Wires in an outdoor stage light cross from one dry chamber to another through a space open to rain. Your part seals the joint round that crossing. There are two in each light, so 6,000 a year.

Take the centre of the wire hole as datum. The hole is 9.5 mm across, in the end of a round pillar 17 mm across. Screws sit 12.5 mm above and below it, each in a 12 mm boss level with the pillar. On each boss stands a collar, 6.8 mm across and 1.6 mm high. The opposite face is a flat casting that the screws pull down onto the collars. Nothing else is near. The seal should be squeezed by at least a fifth, and a fitter must not be able to put it in wrongly.

The collars fix the closed gap at 1.6 mm, so a 2 mm sheet gives the 20% asked, whatever the screw torque. That is the nominal figure: scatter in the castings can take it lower, so it needs a leak test. Silicone stays elastic in heat and frost, and a flat outline can be cut with a steel-rule die.

One piece, 39 by 18 mm with round ends, covers the pillar and both bosses. The collars pass through 7.2 mm holes and locate it, so it can't slide over the wire hole. It is the same either way up and either way round.

The narrowest strips are 3.4 mm, at the ends, and 4.1 mm, between the wire hole and the collars. Both are wide enough to cut cleanly and not tear in handling. Round the wire hole the pillar presses on a band 3.75 mm wide.

CAD program (CadQuery, mm):

```python
"""Passage gasket."""

import cadquery as cq

PASSAGE_D = 9.5
PILLAR_D = 17
PILLAR_SCREW_Y = 12.5
GASKET_T = 2
COLLAR_D = 6.8

result = (
    cq.Workplane("XY")
    .slot2D(2 * PILLAR_SCREW_Y + 14, PILLAR_D + 1, 90)
    .extrude(GASKET_T)
    .cut(cq.Workplane("XY").circle(PASSAGE_D / 2).extrude(GASKET_T))
    .cut(
        cq.Workplane("XY")
        .pushPoints([(0, PILLAR_SCREW_Y), (0, -PILLAR_SCREW_Y)])
        .circle((COLLAR_D + 0.4) / 2)
        .extrude(GASKET_T)
    )
)
```
